A lifter's suction pad tilts about a level pivot, and must lock in just one position, with its load level. The pad carries a sprung bolt that points at the pivot; this part, fixed to the other side of the joint, is what the bolt engages.

Datum: the pivot's axis.
- Sits on a steel tube of 25 mm outside diameter, and is joined to it for good.
- Bolt: round, 13.85 mm across. Its tip can travel between 38 and 25 mm from the axis.
- Locked direction: away from the operator, 4.5° below square to the gripper's upright.
- At every other tilt the bolt must slide freely, over 100° of travel.
- The load turns the pad with 33 Nm.
- Stone dust. 40 a year.

A plain round rim lets the bolt ride anywhere, and a single notch catches it in the one place allowed. Both come from one laser cut in 9.53 mm S235, which welds to the tube.

The radius is 36 mm. The bolt would stop by itself at 38 mm, so it keeps 2 mm of spare lift when it rides on the rim. The notch is 9 mm deep, down to 27 mm, where its floor stops the bolt 2 mm short of the end of its travel. It is 14.3 mm wide: 0.45 mm more than the bolt, so that dust does not keep it out, yet the pad hardly rocks.

Under load the notch's side takes 33 Nm at about 31.5 mm, or 1.05 kN. The round bolt touches the flat side only along a line, and beds in until the steel carries it: at S235's yield point of 235 MPa that takes 4.5 mm². If only half of the side's 8.3 mm bears, the groove is 1.1 mm wide and 0.02 mm deep, little beside the 0.45 mm of play. Between notch and bore 14 mm of metal remain. The 25.2 mm bore slips over the tube and lets the notch be turned to its angle before welding.

The part in CadQuery (millimetres):

```python
"""Index disc."""

import cadquery as cq

PAD_POSE = -12
KNUCKLE_D = 25
LEVEL_TILT = 7.5
INDEX_R = 36
INDEX_T = 9.53
LATCH_D = 14
LATCH_THROW = 9
NOTCH_W = LATCH_D + 0.3

notch = (
    cq.Workplane("XY")
    .center(INDEX_R, 0)
    .rect(2 * LATCH_THROW, NOTCH_W)
    .extrude(INDEX_T)
    .rotate((0, 0, 0), (0, 0, 1), 180 - PAD_POSE - LEVEL_TILT)
)

disc = (
    cq.Workplane("XY")
    .circle(INDEX_R)
    .circle(KNUCKLE_D / 2 + 0.1)
    .extrude(INDEX_T)
    .cut(notch)
)

result = disc
```
